Two moulds that lift wet pulp trays by suction hang under this plate, which also closes a vacuum box at -0.6 bar. From its centre, the moulds' centres lie at y = ±145 mm; each is 660 mm in x and 270 mm in y. About each mould's centre there are M10 screws at (±310, ±120), 12 mm dowels at (±318, +95), and suction wanted at x = -205, 0 and 205. Guide bushes with 74 mm flanges sit at (0, ±325), each on three M6 screws on a 58 mm circle. The box's walls and middle rib leave bays 353 mm wide. A twin plate is centred 750 mm away in x. Tools weigh 75 kg, and the press adds 1.84 kN. Yearly number: 24.

The moulds must sit flat and come back to the same place after a change, so this plate is a machined seat as well as a lid. I make it 725 x 750 mm, which leaves 25 mm to its twin and holds the bushes' flanges. It is 304, because water runs through it.

It starts as 12.7 mm plate, and 0.5 mm is ground off the mould side after the box is welded, to remove the distortion. Over a 353 mm bay the vacuum bends the remaining 12.2 mm to about 25 MPa and less than 0.1 mm.

The six 50 mm suction ports are lasered. Screw threads and the 11.97 mm dowel holes, a press fit, are finished in a jig after grinding, so that welding can't shift them.

CAD program (CadQuery, mm):

```python
"""Transfer face, drawn upside down: the moulds hang on its ground side, which is +Z here. Z = 0 is the middle of the 12.7 mm blank."""

import cadquery as cq

PLATE_13 = 12.7
GRIND = 0.5
PLATEN_L = 750
HALF_W = 725
PLATEN_PORT_D = 50
MOULD_X = 145
CORE_PITCH = 205
CORES = 3
MOULD_SCREWS = (620, 240)
MOULD_DOWELS = (636, 190)
DOWEL_BORE = 11.97
LEADER_X = 325
LEADER_BOLTS = 58
BOTH = (1, -1)


def dowels():
    return [(s * MOULD_DOWELS[0] / 2, MOULD_DOWELS[1] / 2) for s in BOTH]


result = (
    cq.Workplane("XY", origin=(0, 0, -PLATE_13 / 2))
    .rect(HALF_W, PLATEN_L)
    .extrude(PLATE_13 - GRIND)
    .edges("|Z")
    .fillet(10)
)

for s in BOTH:
    result = (
        result.faces(">Z")
        .workplane(origin=(0, s * MOULD_X, 0))
        .rarray(*MOULD_SCREWS, 2, 2)
        .hole(10)
        .pushPoints(dowels())
        .hole(DOWEL_BORE)
        .rarray(CORE_PITCH, 1, CORES, 1)
        .hole(PLATEN_PORT_D)
        .faces(">Z")
        .workplane(origin=(0, s * LEADER_X, 0))
        .polarArray(LEADER_BOLTS / 2, 0, 360, 3)
        .hole(6)
    )
```
